- Seals a latch's flange against a boat hatch, round a 45 mm hole.
- Datum: the hole's centre; y towards the frame.
- Flange above it: 53 mm round, cut to 52 mm over its flats. Forward of y 3.4 it becomes a strip 57 mm wide that ends at y 28.5, with 6 mm clipped corners. The seal must not show beyond either.
- Clamped by two screws at x ±13, y 9, with about 430 N each.
- The latch may stand up to 1 mm off the hatch.
- Rain, salt spray and sun.
- 20,000 a year.

EPDM stands up to sun and salt water. Solid sheet of 50 Shore A, 1 mm thick, is cut on a steel-rule die, so any outline costs the same.

The hole matches the panel's 45 mm. To the rear the ring is 52 mm across, 3.5 mm wide, and stays under the flange. Towards the frame it squares out to 52 mm wide with 8 mm corner radii, inside the strip's clipped corners.

The extra area is there because the screws pull at y 9, not at the centre. It moves the gasket's centre of area to about y 6.5, so the squeeze is more even. The two screws put at most 860 N on about 800 mm², or 1.1 MPa. The aim is a squeeze of 15%, which leaves the latch 0.85 mm off the hatch.

The model, in FreeCAD:

```python
"""Gasket."""

import FreeCAD as App
import Part
from FreeCAD import Vector

GASKET_W = 52
GASKET_T = 1
GASKET_R = 8
HOLE_D = 45

# wider under the strip, so that the clamp screws squeeze it evenly
arc = Part.Arc(
    Vector(-GASKET_W / 2, 0, 0),
    Vector(0, -GASKET_W / 2, 0),
    Vector(GASKET_W / 2, 0, 0),
).toShape()
sides = Part.makePolygon([
    Vector(GASKET_W / 2, 0, 0),
    Vector(GASKET_W / 2, GASKET_W / 2, 0),
    Vector(-GASKET_W / 2, GASKET_W / 2, 0),
    Vector(-GASKET_W / 2, 0, 0),
])
outline = Part.Wire([arc] + sides.Edges)
gasket = Part.Face(outline).extrude(Vector(0, 0, GASKET_T))

corners = [
    e for e in gasket.Edges
    if e.BoundBox.ZLength > GASKET_T / 2 and e.BoundBox.YMin > GASKET_W / 2 - 0.01
]
gasket = gasket.makeFillet(GASKET_R, corners)

result = gasket.cut(Part.makeCylinder(HOLE_D / 2, GASKET_T))
Part.show(result)
```
